A touchscreen's glass stands slightly out of the top of a hotel robot, with an open gap all round it. Drinks get spilt there. This frame covers the gap and finishes the edge.
- Glass: 118 × 204 mm, corners of 3 mm, standing 1.2 mm above the surface.
- Picture: 112 × 198 mm, centred; none of it may be hidden.
- Gap round the glass: at least 0.3 mm.
- Under the gap: the screen's own frame, on sealing tape against the underside of the housing.
- Surface round it: flat for 140 × 226 mm, sloping 14° toward the user.
- Fingers must reach the picture's edge, and a cloth must wipe over the frame without catching.
- Nothing may be screwed from above.
- 2,000 a year.

To shed a spill, the frame has to lap over the glass and lie on the surface beyond the gap. It laps 2.5 mm, which leaves an opening of 113 by 199 mm, just clear of the picture. Outward it reaches 10.5 mm, to 139 by 225 mm, within the flat area and wide enough for adhesive tape.

A rebate underneath, 1.5 mm deep, fits over the glass edge with 0.3 mm to spare. It centres the frame without screws or pins.

By itself the lap does not seal, since it lies clear of the glass. A drink on the glass runs down the 14° slope, pools against the frame's lower side and creeps under a bare lap into the gap, where only the sealing tape below stops it. A closed ring of soft closed-cell foam tape, 2 mm wide and 0.8 mm thick, therefore lies between lap and glass. The rebate is 0.3 mm deeper than the glass stands, and adhesive tape of 0.2 mm beyond the gap lifts the frame further. That gives the ring 0.5 mm of room, and it is squeezed by 0.3 mm, over a third. A rebate only 0.1 mm deeper than the glass stands has room for a ring of 0.4 mm, squeezed by just 0.1 mm, which the tolerances of housing and frame can use up. The ring is sticky on both faces, so that it holds to lap and glass even where they squeeze it little.

The whole frame is 3.2 mm high. Above an upright step of about 1 mm, its outer and inner edges both slope gently, so a cloth slides over and a finger reaches the last row of the picture. Above the glass the plastic is 0.7 mm thick at the opening, and 1.7 mm from 2 mm further out.

It is moulded in PC-ABS. The core forms the rebate, and all faces but one open upward or downward, without slides. The opening's upright edge, 0.7 mm high, is drawn without draft; 1° in the mould, opening upward, costs only 0.01 mm.

The model, in FreeCAD:

```python
"""Screen bezel. Its rebate fits round the edge of the glass, and it covers the gap there against spills. z = 0 is its underside."""

import math
import FreeCAD as App
import Part
from FreeCAD import Vector

SCREEN_L = 118
SCREEN_W = 204
GLASS_RISE = 1.2
BEZEL_W, BEZEL_LAP, BEZEL_H, BEZEL_BEVEL = 10.5, 2.5, 3.2, 63  # beyond the glass, over it, high, degrees
TAPE_T, FOAM_ROOM = 0.2, 0.5  # adhesive tape under the frame; room between glass and lap for a ring of 0.8 mm foam tape


def tan(angle):
    return math.tan(math.radians(angle))


def rectangle(u0, u1, v0, v1, r, z):
    """A wire with rounded corners at height z."""
    centres = [(u1 - r, v1 - r), (u0 + r, v1 - r), (u0 + r, v0 + r), (u1 - r, v0 + r)]
    arcs = []
    for k, (u, v) in enumerate(centres):
        angles = [math.radians(90 * k + a) for a in (0, 45, 90)]
        arcs.append([Vector(u + r * math.cos(a), v + r * math.sin(a), z) for a in angles])
    edges = []
    for k, points in enumerate(arcs):
        edges.append(Part.Arc(*points).toShape())
        edges.append(Part.LineSegment(points[2], arcs[(k + 1) % 4][0]).toShape())
    return Part.Wire(edges)


def taper(z, grow, length, draft):
    """An extrusion that narrows away from its plane; a negative draft widens it."""
    return Part.makeLoft([glass_outline(grow, z), glass_outline(grow - length * tan(draft), z + length)], True, True)


def glass_outline(grow=0, z=0):
    u, v = SCREEN_L / 2 + grow, SCREEN_W / 2 + grow
    return rectangle(-u, u, -v, v, 3 + grow, z)


bezel = taper(0, BEZEL_W, GLASS_RISE, 1)
bezel = bezel.fuse(taper(GLASS_RISE, BEZEL_W - GLASS_RISE * tan(1), BEZEL_H - GLASS_RISE, BEZEL_BEVEL)).removeSplitter()
bezel = bezel.cut(Part.Face(glass_outline(-BEZEL_LAP)).extrude(Vector(0, 0, BEZEL_H)))
bezel = bezel.cut(taper(BEZEL_H - 1, -BEZEL_LAP, 2, -BEZEL_BEVEL))
bezel = bezel.cut(taper(0, 0.3, GLASS_RISE + FOAM_ROOM - TAPE_T, 2))

result = bezel.removeSplitter()
Part.show(result)
```
